One visible member carries the screen head of a telepresence robot above its base; 500 a year, indoors. Datum: a point on the base's seat, on the centre line, 8 mm up the slope from the seat's lower edge. The seat leans forward 27 degrees from the vertical; measured up it from the datum, M8 threads lie at ±39, 11 and 31 mm, and 5 mm dowels at ±14, 21 mm. The head's mounting face is vertical, 287 mm ahead, with M6 threads at ±35, 1,059 and 1,091 mm up, and dowels at ±16, 1,059 mm up. All four dowels are pressed into the member; each mate takes its two in a sliding hole and a slot. A rear cover needs two M4 threads at ±16, 1,091 mm up. A lidar 132 mm ahead scans between 108 and 137 mm up and must see rearward. Two 5 mm cables with fitted plugs run from base to head, out of sight but replaceable. A sill strike bends the member by 390 N·m near its foot.

Both joints want flat faces and the cables must go in from outside, so I choose a flat bar over a tube. It is 6061-T6, 140 × 25 mm, roll bent to 970 mm at the front face between two straight ends. The outer fibres stretch by only 1.3 %, so it bends cold.

The lower window lets the lidar look through; a second one above the bend saves 1.5 kg. Both are 108 mm wide with 12 mm corners and leave legs of 16 mm. A groove 6 mm wide and 6.5 mm deep runs down the back of each leg, for a 5 mm cable under a 1.2 mm cover strip, so plugs never have to pass through a hole in the bar.

With the grooves, both legs together have a modulus of about 2,500 mm³. At 390 N·m that is 156 MPa against a yield of 240 MPa. Bolt heads sink into counterbores in the back. Windows and grooves are milled after bending, and grey anodising is the visible finish.

The part in build123d (millimetres):

```python
"""Spine. The origin lies on the front face at the upper end of the bend, 287 mm ahead of the brief's datum and 797 mm above it; z points up, the front faces -y."""

import functools
import math
from build123d import *

SUB = Mode.SUBTRACT
DOWN = (Align.CENTER, Align.CENTER, Align.MAX)
SIDES = (-1, 1)
PITCH = {3: 0.5, 4: 0.7, 5: 0.8, 6: 1, 8: 1.25, 10: 1.5}
CLEAR = {3: 3.4, 4: 4.5, 5: 5.5, 6: 6.6, 8: 9}
CORE = {3: 2.5, 4: 3.3, 5: 4.2, 6: 5, 8: 6.8, 10: 8.5}
TAP_DEPTH = {3: 7.5, 4: 9, 6: 17, 8: 16}  # of blind threads
DOWEL_PRESS = 4.98
DOWEL_DEPTH = 10
EDGE_BREAK = 0.5  # on cut edges that a hand meets


def pairs(*spots):
    """Each spot on both sides of the centre line."""
    return [(s * x, *rest) for s in SIDES for x, *rest in spots]


def corners(dx, dy, x=0, y=0):
    return [(x + a * dx, y + b * dy) for a in SIDES for b in SIDES]


def polar(r, angle):
    return r * math.cos(math.radians(angle)), r * math.sin(math.radians(angle))


def tan(angle):
    return math.tan(math.radians(angle))


SPINE_AT, SPINE_W, SPINE_T, SPINE_EDGE = (0, 108, 850), 140, 25, 2
SPINE_RISE, SPINE_R, SPINE_LEAN, SPINE_LEG = 310, 970, 27, 400
WINDOW_W, WINDOW_R, WINDOW_CHAMFER = 108, 12, 1.5
UPPER_WINDOW, LOWER_WINDOW = (21, 230), (61, 171)  # above the bend; up from the foot
GROOVE_X = 62
GROOVE_W = 6
GROOVE_DEPTH = 6.5
GROOVE_BREAK = 0.3
FOOT_BOLTS, FOOT_DOWELS = pairs((39, 11), (39, 31)), pairs((14, 21))
BORE = {6: (11, 6.5), 8: (14, 8.5)}  # counterbores
BEND_X, BEND_Y = polar(1, SPINE_LEAN)
SPINE_FOOT = Plane((0, SPINE_R * (1 - BEND_X) + SPINE_LEG * BEND_Y, -SPINE_R * BEND_Y - SPINE_LEG * BEND_X), x_dir=(1, 0, 0), z_dir=(0, -BEND_X, -BEND_Y))
HEAD_Z = 1062
NECK_Y = 66
NECK_BOLTS, NECK_DOWELS, NECK_COVER_SCREWS = corners(35, 16, 0, NECK_Y), pairs((16, 50)), pairs((16, 82))


def at(spots, z=0, plane=Plane.XY, flip=False):
    """Places on a plane, z along its normal; flip turns them over."""
    return [plane.location * Location((x, y, z), (180 * flip, 0, 0)) for x, y in spots]


def bore(d, depth):
    Cylinder(d / 2, depth, align=DOWN, mode=SUB)


def drilled(d, depth, point=140):
    """A blind hole that ends in the drill's point."""
    bore(d, depth)
    with Locations((0, 0, -depth)):
        Cone(0, d / 2, d / 2 / tan(point / 2), align=DOWN, mode=SUB)


def tapped(d, depth=None, point=140):
    depth = depth or TAP_DEPTH[d]
    bore(d, depth)
    drilled(CORE[d], depth + 3 * PITCH[d], point)


def spine_line(depth):
    """The spine's course at a depth behind its front face, from the top to the foot."""
    with BuildLine(Plane.YZ) as course:
        Line((depth, SPINE_RISE), (depth, 0))
        JernArc((depth, 0), (0, -1), SPINE_R - depth, SPINE_LEAN)
        foot = SPINE_FOOT.from_local_coords((0, 0, -depth))
        Line((SPINE_R - (SPINE_R - depth) * BEND_X, -(SPINE_R - depth) * BEND_Y), (foot.Y, foot.Z))
    return course.wire()


def on_spine(spots):
    """Spots on the spine's front face, from heights above the head's lower edge, which lies 212 mm above the origin."""
    return [(x, y + HEAD_Z - SPINE_AT[2]) for x, y in spots]


@functools.cache
def make_spine():
    top = Plane.XY.offset(SPINE_RISE)
    with BuildPart() as spine:
        with BuildSketch(top):
            with Locations((0, SPINE_T / 2)):
                RectangleRounded(SPINE_W, SPINE_T, SPINE_EDGE)
        sweep(path=spine_line(SPINE_T / 2))
        for x in (-GROOVE_X, GROOVE_X):  # cable grooves
            with BuildSketch(top):
                with Locations((x, SPINE_T)):
                    SlotOverall(2 * GROOVE_DEPTH, GROOVE_W, rotation=90)
                    RegularPolygon(GROOVE_W / 2 + GROOVE_BREAK, 4)
            sweep(path=spine_line(SPINE_T / 2), mode=SUB)
        for face, (low, high) in ((Plane.XZ, UPPER_WINDOW), (SPINE_FOOT, LOWER_WINDOW)):
            for steps in (((0, WINDOW_CHAMFER), (-WINDOW_CHAMFER, 0)), ((0, 0), (-SPINE_T, 0)), ((EDGE_BREAK - SPINE_T, 0), (-SPINE_T, EDGE_BREAK))):
                for z, grow in steps:
                    with BuildSketch(face.offset(z)):
                        with Locations((0, (low + high) / 2)):
                            RectangleRounded(WINDOW_W + 2 * grow, high - low + 2 * grow, WINDOW_R + grow)
                loft(mode=SUB)
        for d, spots, face in ((6, on_spine(NECK_BOLTS), Plane.XZ), (8, FOOT_BOLTS, SPINE_FOOT)):
            with Locations(at(spots, -SPINE_T, face, flip=True)):
                bore(CLEAR[d], SPINE_T)
                bore(*BORE[d])
        with Locations(at(on_spine(NECK_COVER_SCREWS), -SPINE_T, Plane.XZ, flip=True)):
            tapped(4, point=118)
        with Locations(at(on_spine(NECK_DOWELS), 0, Plane.XZ), at(FOOT_DOWELS, 0, SPINE_FOOT)):
            drilled(DOWEL_PRESS, DOWEL_DEPTH, 118)
    return spine.part


result = make_spine()
```
